This latch holds a switch unit's hinged cover shut, and stops a closing cover at OFF, 9.5° open. A finger or hook stick releases it. Quantity: 3,000 a year.

Measure from its pivot, a 5.5 mm shoulder, 3 mm long, with the cover shut. The cover's hinge is 339.5 mm behind and 25.3 mm below. The cover's top is 27.5 mm below, with a slot 3.5 mm wide from 24.2 mm behind to 0.8 mm ahead. The fixed catch, 2.5 mm thick, stands directly under the pivot, from 10 to 59 mm below. A 6 mm padlock shackle may pass through it 16.5 mm below.

A spring, 4.4 mm inside, pushes forward with 15 N, 30 mm behind and 20 mm below. To lock OFF, a 6 mm shackle passes through the bracket's hole, 20 mm behind and 11.5 mm below. Nothing may hang lower than 68 mm. Pulling the shut cover's handle loads the latch with 200 × 252/339.5 = 148 N.

All the latch's tasks lie in one plane, so it is a flat profile, laser cut from 2.5 mm S355 without a bend. It is zinc plated.

Its toe reaches 2.4 mm under the catch, directly below the pivot, so a pull on the cover does not turn it free. The 148 N acts about 7.4 mm from the middle of the stem above the toe, giving some 60 MPa.

The sole is cut at 9.5°, to stand flat on the catch's top at OFF. The stem keeps 8.75 mm behind the catch where a 6 mm shackle may pass. A heel rests on the cover behind the slot and sets the latched position.

The spring sits on a 3 mm tang. The 14 mm eye is 40 mm from the pivot, twice the spring's arm, so about 10 N lifts it fully.

A 6.5 mm hole lines up with the bracket's, for the padlock that locks OFF.

CAD program (FreeCAD, mm):

```python
"""Latch. Drawn flat round its pivot. It bows round the padlock's shackle, and its heel rests on the cover."""

import FreeCAD as App
import Part
from FreeCAD import Vector

LENGTH = 340
HEIGHT = 95
SHEET = 1.5
PLATE = 2.5
PLAY = 0.4
CATCH_Z = 65
CATCH_H = 49
CATCH_X = LENGTH - SHEET - PLATE
CURL = 2.25  # inside radius of the hinge's curled knuckles; it places the hinge's axis
HINGE_X, HINGE_Z = -CURL, HEIGHT + SHEET + CURL
OFF = 9.5
LOCK_AT, LOCK_HOLE = (-20, -11.5), 6.5  # from the pivot; a 6 mm shackle through latch and bracket locks the switch off
HINGE_AT, LATCH_AT = Vector(HINGE_X, HINGE_Z, 0), Vector(CATCH_X + PLATE / 2, 124, 0)
LATCH_BOSS, LATCH_FRONT, LATCH_BACK, LATCH_HEEL, EYE_X, EYE = 8, -10, -21, -30, -40, 14  # from the pivot; the eye takes a hook stick
LATCH_UP, TOE, TOE_GAP, SOLE = LATCH_AT.y - HEIGHT - SHEET, 5, 0.8, (-6, 4.5)
SHOULDER = 5.5
SPRING_ARM = 20
TANG = 3

catch_top = (App.Placement(HINGE_AT - LATCH_AT, App.Rotation(Vector(0, 0, 1), -OFF))
             * App.Placement(Vector(CATCH_X, CATCH_Z + CATCH_H, 0) - HINGE_AT, App.Rotation()))
sole = [catch_top.multVec(Vector(x, 0, 0)) for x in SOLE]
tip, instep = PLATE / 2 - 0.1, CATCH_Z - TOE_GAP - LATCH_AT.y

outline = Part.makePolygon([
    Vector(0, LATCH_BOSS, 0), Vector(EYE_X, LATCH_BOSS, 0), Vector(EYE_X, -LATCH_BOSS, 0),
    Vector(LATCH_HEEL, -LATCH_BOSS, 0), Vector(LATCH_HEEL, -LATCH_UP, 0), Vector(LATCH_BACK, -LATCH_UP, 0),
    Vector(LATCH_BACK, -LATCH_UP - 2 * SHEET, 0), *sole, Vector(tip, instep, 0), Vector(tip - TOE, instep, 0),
    Vector(LATCH_FRONT, -LATCH_UP, 0), Vector(LATCH_FRONT, -LATCH_BOSS, 0), Vector(0, -LATCH_BOSS, 0)])
boss = Part.Arc(Vector(0, -LATCH_BOSS, 0), Vector(LATCH_BOSS, 0, 0), Vector(0, LATCH_BOSS, 0)).toShape()
latch = Part.Face(Part.Wire(outline.Edges + [boss])).extrude(Vector(0, 0, PLATE))

corners = [Vector(x, y, PLATE / 2) for x, y in ((tip - TOE, instep), (LATCH_FRONT, -LATCH_BOSS))]
latch = latch.makeFillet(1.5, [e for e in latch.Edges
                               if any(e.CenterOfMass.distanceToPoint(p) < 0.01 for p in corners)])

eye = Part.makeCylinder(EYE / 2 + 4, PLATE, Vector(EYE_X, 0, 0))
tang = Part.makeBox(2 * TANG, TANG, PLATE, Vector(LATCH_HEEL - TANG, -SPRING_ARM - TANG / 2, 0))
latch = latch.fuse([eye, tang]).removeSplitter()

for x, y, diameter in ((0, 0, SHOULDER + PLAY / 2 + PLAY / 2 - PLAY / 2), (EYE_X, 0, EYE), (*LOCK_AT, LOCK_HOLE)):
    latch = latch.cut(Part.makeCylinder(diameter / 2, PLATE + 2, Vector(x, y, -1)))

result = latch
Part.show(result)
```
